- Carries a soccer robot's wheel, motor and driver board, and forms the right front third of its base. 24 a year in three outlines, 8 of this one.
- Millimetres: x outward from the wheel's mounting face, z up from the base's underside; robot centre x -64, room 88 round it.
- On that face (y, z): axle 5.97 at (0, 30.5); motor spigot 10.47 at (0, 54.25), spacing within 0.1; three countersunk M3 on a 22 circle round it, one straight below; 3.6 posts at (16.5, 13.1), (-5.9, 19.9), (11, 37.8); 3.2 hole for the robot's cable tie at (15, 73.5).
- Motor 43.5 across behind; 67 wheel in front.
- Middle plate at z 89, M4 at x 12.3.
- Base, ahead/right of centre (ahead is 70° from x): front edge 63 ahead; kicker space to 42.5/17; screws 16/28, 26.5/28, 41.5/28, 49.5/22.5; cover screw -22.5/66.7.
- Seams 32 left and 125° right of ahead, a strap over each; its M3 screws 6 inside, 48, 57.5 ahead and 32, 54, 76 out.
- Load: 100 N along x at z 64.

Motor and axle must keep their spacing within 0.1 mm, so one upright flap carries both. It is bent up from the base, which leaves no screwed joint at the foot. A second bend makes the flange for the middle plate.

The sheet is 2.66 mm 5052-H32, which takes the 3 mm inside radius. The flap is 45 mm wide to cover the 43.5 mm motor. The knock gives 100 × 62.7 = 6,270 N mm at the foot; over 45 × 2.66² / 6 = 53 mm³ that is 118 MPa, below a yield near 190.

The outline is laser cut. Slots 1.2 mm wide beside the flap run past the start of the bend, so the sheet doesn't tear there. The axle and motor holes are drilled and reamed after bending, in one jig. Motor screws are sunk into the wheel side and strap screws into the underside, so their heads stay flush.

The part in build123d (millimetres):

```python
"""Frame. Origin on the underside of the base, in the plane of the flap's outer face."""

import math
from build123d import *

SHEET = 2.66
BEND_R = 3
GROUND_CLEARANCE = 3
FLAP_W = 45
FLAP_H = 89  # from the underside of the base
FLANGE_L = 19.5
RELIEF_W = 1.2
RELIEF_END = -9.5
WHEEL_BAY_W = 57
WHEEL_BAY_X = -1.5
ROBOT_R = 86  # rim of the base
ROBOT_X = -64  # centre of the robot: the tyres sweep a radius of 88.4, which leaves room for a cover inside the league's 180 circle
HEADING = 70  # the robot's forward direction, from the wheel axis
FRONT_EDGE = 63  # ahead of the robot's centre
WINDOW_FRONT = 42.5  # kicker window
WINDOW_SIDE = 17
KICKER_HOLES = [(16, 28, 4.5), (26.5, 28, 5.5), (41.5, 28, 4.5), (49.5, 22.5, 4.5)]  # ahead, to the right, diameter
SHARE_SIDE = -32  # the seam across the front bar
SHARE_ANGLE = -55  # the seam halfway to the rear wheel
SHARE_CORNER = 2
SEAM_EDGE = 6  # from a seam to its screws
FRONT_SEAM_AHEAD, REAR_SEAM_ALONG = (48, 57.5), (32, 54, 76)  # the screws' places, from the robot's centre
COVER_HOLE = (-9, -44)
COVER_HOLE_D, COVER_HOLE_SINK = 3.2, 3.8
FLANGE_HOLE_X = 12.3  # takes the M4 bolt of the robot's middle plate
FLANGE_HOLE_D, FLANGE_HOLE_SINK = 4.5, 5.5
TIE_HOLE = (15, 76.5)  # for the tie that holds the robot's cables
TIE_HOLE_D = 3.2
PINION_HOLE_D = 10.5  # takes the motor spacer's spigot
AXLE_HOLE_D = 6
M3_CLEAR, M3_SINK = 3.4, 6.8
WHEEL_D = 67
AXLE_Z = WHEEL_D / 2
MODULE = 0.5
PINION_TEETH = 15
GEAR_TEETH = 80
CENTRE_DISTANCE = MODULE * (PINION_TEETH + GEAR_TEETH) / 2
MOTOR_Z = AXLE_Z + CENTRE_DISTANCE
MOTOR_SCREWS, MOTOR_SCREW_PCD = 3, 22  # the motor's standard face: three M3 on a 22 circle
MOTOR_SCREW_ANGLE = 30
BOARD_Y, BOARD_Z = FLAP_W / 2, 6.5  # the driver board's far lower corner, z above the floor
BOARD_HOLES = [(6, 9.6), (28.4, 16.4), (11.5, 34.3)]
STANDOFF_SHANK_D, STANDOFF_FLARE_D = 3.6, 4.6  # its knurled shank bites into a drilled hole, and its end is flared into a countersink


def polar(r, degrees):
    return r * math.cos(math.radians(degrees)), r * math.sin(math.radians(degrees))


def on_robot(ahead, right, heading=HEADING):
    """A place on the base, from the robot's centre and a direction: forward, unless another is given."""
    a, r = polar(ahead, heading), polar(right, heading - 90)
    return ROBOT_X + a[0] + r[0], a[1] + r[1]


def on_rim(degrees):
    x, y = polar(ROBOT_R, degrees)
    return ROBOT_X + x, y


HORN_ANGLE = math.degrees(math.asin(WHEEL_BAY_W / 2 / ROBOT_R))
FRONT_ANGLE = HEADING - math.degrees(math.acos(FRONT_EDGE / ROBOT_R))
BEND_X = -SHEET - BEND_R
MOTOR_HOLES = [polar(MOTOR_SCREW_PCD / 2, MOTOR_SCREW_ANGLE + 360 / MOTOR_SCREWS * k) for k in range(MOTOR_SCREWS)]
STANDOFFS = [(BOARD_Y - x, BOARD_Z + y) for x, y in BOARD_HOLES]
SEAM_HOLES = [*[on_robot(ahead, SHARE_SIDE + SEAM_EDGE) for ahead in FRONT_SEAM_AHEAD], *[on_robot(along, -SEAM_EDGE, SHARE_ANGLE) for along in REAR_SEAM_ALONG]]


def base_sketch():
    """The base in plan, up to the start of the flap's bend."""
    side, relief, bay = FLAP_W / 2, FLAP_W / 2 + RELIEF_W, WHEEL_BAY_W / 2
    window_rear = WINDOW_SIDE * math.tan(math.radians(SHARE_ANGLE - HEADING + 90))
    with BuildSketch() as base:
        with BuildLine():
            Polyline(on_rim(FRONT_ANGLE), on_robot(FRONT_EDGE, SHARE_SIDE), on_robot(WINDOW_FRONT, SHARE_SIDE), on_robot(WINDOW_FRONT, WINDOW_SIDE), on_robot(window_rear, WINDOW_SIDE), on_rim(SHARE_ANGLE))
            CenterArc((ROBOT_X, 0), ROBOT_R, SHARE_ANGLE, -HORN_ANGLE - SHARE_ANGLE)
            Polyline(on_rim(-HORN_ANGLE), (WHEEL_BAY_X, -bay), (WHEEL_BAY_X, -relief), (BEND_X, -relief), (BEND_X, relief), (WHEEL_BAY_X, relief), (WHEEL_BAY_X, bay), on_rim(HORN_ANGLE))
            CenterArc((ROBOT_X, 0), ROBOT_R, HORN_ANGLE, FRONT_ANGLE - HORN_ANGLE)
        make_face()
        for corner in (on_robot(FRONT_EDGE, SHARE_SIDE), on_robot(WINDOW_FRONT, SHARE_SIDE), on_robot(window_rear, WINDOW_SIDE), on_rim(SHARE_ANGLE)):
            fillet(base.vertices().sort_by_distance(corner)[0], SHARE_CORNER)
        with Locations(*[(BEND_X, s * (side + RELIEF_W / 2)) for s in (1, -1)]):
            SlotOverall(2 * (BEND_X - RELIEF_END), RELIEF_W, mode=Mode.SUBTRACT)
        for ahead, right, d in KICKER_HOLES:
            with Locations(on_robot(ahead, right)):
                Circle(d / 2, mode=Mode.SUBTRACT)
    return base.sketch


def on_flap(y, z):
    """A place on the flap's outer face, z above the floor, in the frame's own coordinates."""
    return Plane((0, y, z - GROUND_CLEARANCE), x_dir=(0, 1, 0), z_dir=(1, 0, 0)).location


with BuildPart() as frame:
    extrude(base_sketch(), SHEET, dir=(0, 0, 1))
    with BuildSketch(Plane.XZ) as section:
        Polygon((BEND_X - 1, 0), (0, 0), (0, FLAP_H - SHEET), (FLANGE_L, FLAP_H - SHEET), (FLANGE_L, FLAP_H), (-SHEET, FLAP_H), (-SHEET, SHEET), (BEND_X - 1, SHEET), align=None)
        for corner, r in (((0, 0), BEND_R + SHEET), ((-SHEET, SHEET), BEND_R), ((-SHEET, FLAP_H), BEND_R + SHEET), ((0, FLAP_H - SHEET), BEND_R)):
            fillet(section.vertices().sort_by_distance(corner)[0], r)
    extrude(amount=FLAP_W / 2, both=True)
    for at, d in [((0, MOTOR_Z), PINION_HOLE_D), ((0, AXLE_Z), AXLE_HOLE_D), (TIE_HOLE, TIE_HOLE_D)]:
        with Locations(on_flap(*at)):
            Hole(d / 2, SHEET)
    with Locations(*[on_flap(*at) for at in STANDOFFS]):
        CounterSinkHole(STANDOFF_SHANK_D / 2, STANDOFF_FLARE_D / 2, SHEET, 90)
    with Locations(*[on_flap(y, MOTOR_Z + z) for y, z in MOTOR_HOLES]):
        CounterSinkHole(M3_CLEAR / 2, M3_SINK / 2, SHEET, 90)
    with Locations((FLANGE_HOLE_X, 0, FLAP_H)):
        CounterSinkHole(FLANGE_HOLE_D / 2, FLANGE_HOLE_SINK / 2, SHEET, 90)
    with Locations((*COVER_HOLE, SHEET)):
        CounterSinkHole(COVER_HOLE_D / 2, COVER_HOLE_SINK / 2, SHEET, 90)
    with Locations(*[Plane((x, y, 0), z_dir=(0, 0, -1)) for x, y in SEAM_HOLES]):
        CounterSinkHole(M3_CLEAR / 2, M3_SINK / 2, SHEET, 90)

result = frame.part
```
